Drive wheel body for a 31.5 kg indoor robot, two per robot, 8,000 a year. It joins a steel core to a soft tyre.

Axial distances run outward from the core's inner end.
- Core: steel hexagon, 22 mm across flats, 0 to 15.5 mm, with a groove across its corners from 6 to 9 mm. It must never come loose.
- Tyre: 140 mm outside, seated on a 126 mm diameter from −12 to 24 mm, and bonded there.
- The fixed bearing housing, 42 mm across, reaches into the wheel up to −3 mm.
- A 24 mm washer and a screw head sit on the core's outer end. A round rubber cap of 32.6 mm covers them and is pressed in.
- Loads: 300 N radial in knocks, 8 N m peak torque in both directions.
- Door strips, grit, wet carpet.

The core must stay tight under reversing torque, so the hub is moulded round it. PA6-GF30 shrinks onto the hexagon and fills the groove, which locks it endways. At 8 N m the flats press on the nylon with about 4 MPa on average, low enough not to creep loose.

The middle of the tyre's seat lies within 2 mm of the core's, and a flat disc there would clear the housing by 7.5 mm. But it would leave a trough 16.5 mm deep in the wheel's outer face, where grit would pack. So the disc sits outboard and is dished, 3 mm thick, between a short boss and a 3 mm rim. The rim reaches inward over the housing.

Alone, that rim would be a cantilever some 33 mm long. Six ribs, 2.2 mm thick, tie it to the disc. They start at a radius of 23.5 mm, because they turn round the housing, whose radius is 21 mm.

The boss leaves at least 3.3 mm of nylon over the hexagon's corners. Outside the core a 32 mm recess clears the washer and grips the cap.

The model, in CadQuery:

```python
"""Wheel hub. z runs outward along the axle, and the core's inner end lies at z = 60."""

import math
import cadquery as cq

TYRE_W = 36
RIM_D = 126
HUB_AT = (60, 75.5)
TYRE_AT = 66


def pad(plane, width, height, length, draft=0.0):
    """An oblong rib that starts on the plane and narrows by the draft."""
    less = abs(length) * math.tan(math.radians(draft))
    return (
        plane.rect(width, height)
        .workplane(offset=length)
        .rect(width - 2 * less, height - 2 * less)
        .loft(ruled=True)
    )


def spun(profile):
    """A (radius, height) profile revolved about the z axis."""
    return cq.Workplane("XZ").polyline(profile).close().revolve(360, (0, 0, 0), (0, 1, 0))


def around(body, count):
    """Copies of the body, evenly turned about the z axis."""
    return [body.rotate((0, 0, 0), (0, 0, 1), k * 360 / count) for k in range(count)]


INSERT_AF, INSERT_GROOVE = 22, (66, 69)  # the wheel's hexagon insert; the nylon keys into the groove across its corners


def make_hub_insert():
    """The steel heart of a wheel, which takes the key and the end screw's clamp."""
    start, end = HUB_AT
    groove = spun([(INSERT_AF / 2 + 0.2, INSERT_GROOVE[0]), (16, INSERT_GROOVE[0]), (16, INSERT_GROOVE[1]), (INSERT_AF / 2 + 0.2, INSERT_GROOVE[1])])
    return (
        cq.Workplane("XY", origin=(0, 0, start))
        .polygon(6, INSERT_AF / math.cos(math.radians(30)))
        .extrude(end - start)
        .cut(groove)
    )


inner, outer, edge = TYRE_AT - TYRE_W / 2, TYRE_AT + TYRE_W / 2, RIM_D / 2
start, end = HUB_AT

part = spun([(10, start), (16, start), (16.3, end - 3.5), (18.8, end - 3.5), (19, outer - 5), (40, outer - 9.5), (47, outer - 9.5), (52, outer - 3), (edge - 3.4, outer - 3), (edge - 3, inner),
             (edge, inner), (edge - 0.4, outer), (50.5, outer), (45.5, outer - 6.5), (40.3, outer - 6.5), (19, outer - 2), (16.1, outer - 2), (16, end), (10, end)])
part = part.edges("%CIRCLE").filter(lambda e: round(e.radius(), 3) in (50.5, 45.5)).fillet(2)

rib_plane = cq.Workplane("XY", origin=(42, 0, outer - 8))
for rib in around(pad(rib_plane, 37, 2.2, -22, 0.6), 6):
    part = part.union(rib)

part = part.cut(make_hub_insert())

# they carry the ribs on up to the dished face
dish = spun([(20, inner), (20, outer - 4), (40, outer - 8.2), (46.5, outer - 8.2), (51.5, outer - 2), (edge - 1, outer - 2), (edge - 1, inner)])
gusset_plane = cq.Workplane("XY", origin=(42, 0, outer - 8))
gusset = pad(gusset_plane, 37, 2.2, 7, -0.6).intersect(dish)
for rib in around(gusset, 6):
    part = part.union(rib)

result = part
```
